- Front panel for the controls of a rack power strip; data plugs are pushed in by hand.
- Datum: x = 0 at the joint with the next panel, y = 0 front face, z = 0 mid-height.
- Case: 57.6 mm high inside, M3 screws through top and bottom at y = 8.2, x = 18 and 261; end wall at x = 277.8.
- Controller board, 144 x 44 mm, lies level with its upper face at z = 22.6. M3 holes (x, y): (28, 18), (28, 42), (104, 18), (164, 18), (164, 42).
- Its ports hang from z = 21: jacks 13.5 mm high, 32.3 wide at x = 52.5 and 16 wide at x = 81. At z = 17: 3.5 mm buttons at x = 99 and 109, 3 mm lamp at 117.5. DE-9 at x = 139.5, z = 14.7, posts 25 apart.
- Behind: lamps 37.6 x 12.5 mm around (206.5, -8.75) in x, z; digits 13 x 30 at (242, 0).
- 3,000 yearly.

Eight openings must meet parts that sit on the controller board, so the board should hang from the panel itself and not from the case, where the panel's play would come between them. I let the top lip run back to 50 mm over a length of 148 mm. This shelf takes five self-clinching standoffs, 6 mm high, and the push of a data plug runs along it into the front.

The panel is 1.2 mm galvanised steel, turret punched, with two bends. It measures 57.2 mm over the lips, which leaves 0.2 mm a side in the case; the other lip stays at 14 mm.

Jack windows are 1 mm larger than the jacks each way, and their edges stay bare so that the shields' fingers touch metal. Buttons get 4.6 mm holes. The DE-9 has its rear-mount cut-out with 3.1 mm post holes. Windows of 43 x 15 and 14 x 31 mm show the lamps and digits.

The model, in CadQuery:

```python
"""Control panel."""

import cadquery as cq

RIGHT = 279
HEIGHT = 60
T, R, GAP, SEAM = 1.2, 1.2, 0.2, 0.6  # sheet, inside bend radius, play a side, and at the panels' ends
HALF = HEIGHT / 2
INSIDE = HALF - T
PANEL_HALF = INSIDE - GAP  # over the panels' lips
LIP = 14  # the panel's lips, apart from the shelf
SCREW_Y = 8.2
CONTROL_SCREWS = [18, RIGHT - 18]
STANDOFF_D = 4.2
STANDOFF_H = 6
LIP_HOLE = 4.2
PCB, WINDOW_PLAY = 1.6, 1
SENSOR_X, LAN_X, BUTTON_X, STATUS_X, SERIAL_X = 52.5, 81, (99, 109), 117.5, 139.5
PORT_TOP = PANEL_HALF - STANDOFF_H - PCB  # the ports hang from the controller's face
JACK_H = 13.5
SENSOR_W = 32.3
LAN_W = 16
SERIAL_DROP = 6.3
D_ANGLE = 80
D_CORNER = 2
SERIAL_HOLE, POST_HOLE = (21.3, 11.4), 3.1  # the DE-9's rear-mount cut-out, 20.5 over the round corners, passes the plug's shell
POST_PITCH = 25
BUTTON_DROP = 4
BUTTON_HOLE = 4.6
LAMP_HOLE = 4
LAMP_X = 206.5
RED_Z = -5
GREEN_Z = -12.5
DISPLAY_X = 242
DISPLAY = (13, 30)
WINDOWS = [(LAMP_X, (RED_Z + GREEN_Z) / 2, 43, 15), (DISPLAY_X, 0, DISPLAY[0] + WINDOW_PLAY, DISPLAY[1] + WINDOW_PLAY)]
CONTROLLER_X, CONTROLLER_Y, CONTROLLER = 96, 24, (144, 44)
CONTROLLER_HOLES = [(-68, 6), (-68, -18), (8, 6), (68, 6), (68, -18)]
SHELF = (CONTROLLER[0] + 4, 50)  # the control panel's top lip carries the controller
SHELF_HOLES = [(CONTROLLER_X + x, CONTROLLER_Y - y) for x, y in CONTROLLER_HOLES]


def panel_ends(end):
    return sorted((SEAM / 2, end - T - SEAM) if end > 0 else (-SEAM / 2, end + T + SEAM))


def bent_block(x0, x1, y0, half, r):
    """Block from y0 to the lips' edges, rounded along its two bends."""
    return (
        cq.Workplane("XY", origin=(x0, y0, 0))
        .box(x1 - x0, LIP - y0, 2 * half, centered=(False, False, True))
        .edges("|X and <Y")
        .fillet(r)
    )


def panel(end, screws):
    """A channel from the seam to an end wall, with holes for clinch nuts in its lips."""
    x0, x1 = panel_ends(end)
    return (
        bent_block(x0, x1, 0, PANEL_HALF, R + T)
        .cut(bent_block(x0, x1, T, PANEL_HALF - T, R))
        .copyWorkplane(cq.Workplane("XY", origin=(0, 0, PANEL_HALF)))
        .pushPoints([(x, SCREW_Y) for x in screws])
        .hole(LIP_HOLE, 2 * PANEL_HALF)
    )


def d_shape(width, height):
    """Outline of a D-sub, wide side down."""
    return cq.Sketch().trapezoid(width, height, D_ANGLE).vertices().fillet(D_CORNER)


JACK_WINDOWS = [(x, PORT_TOP - JACK_H / 2, w + WINDOW_PLAY, JACK_H + WINDOW_PLAY) for x, w in ((SENSOR_X, SENSOR_W), (LAN_X, LAN_W))]
ROUND_HOLES = ([(x, PORT_TOP - BUTTON_DROP, BUTTON_HOLE) for x in BUTTON_X] + [(STATUS_X, PORT_TOP - BUTTON_DROP, LAMP_HOLE)]
               + [(SERIAL_X + s * POST_PITCH / 2, PORT_TOP - SERIAL_DROP, POST_HOLE) for s in (-1, 1)])

shelf = (
    cq.Workplane("XY", origin=(0, 0, PANEL_HALF))
    .moveTo(CONTROLLER_X, (LIP + SHELF[1]) / 2)
    .rect(SHELF[0], SHELF[1] - LIP)
    .pushPoints(SHELF_HOLES)
    .circle(STANDOFF_D / 2)
    .extrude(-T)
)
front = panel(RIGHT, CONTROL_SCREWS).union(shelf)

for x, z, w, h in JACK_WINDOWS + WINDOWS:
    front = front.cut(cq.Workplane("XZ").moveTo(x, z).rect(w, h).extrude(-T))
for x, z, d in ROUND_HOLES:
    front = front.cut(cq.Workplane("XZ").moveTo(x, z).circle(d / 2).extrude(-T))
front = front.cut(
    cq.Workplane("XZ")
    .center(SERIAL_X, PORT_TOP - SERIAL_DROP)
    .placeSketch(d_shape(*SERIAL_HOLE))
    .extrude(-T)
)

result = front
```
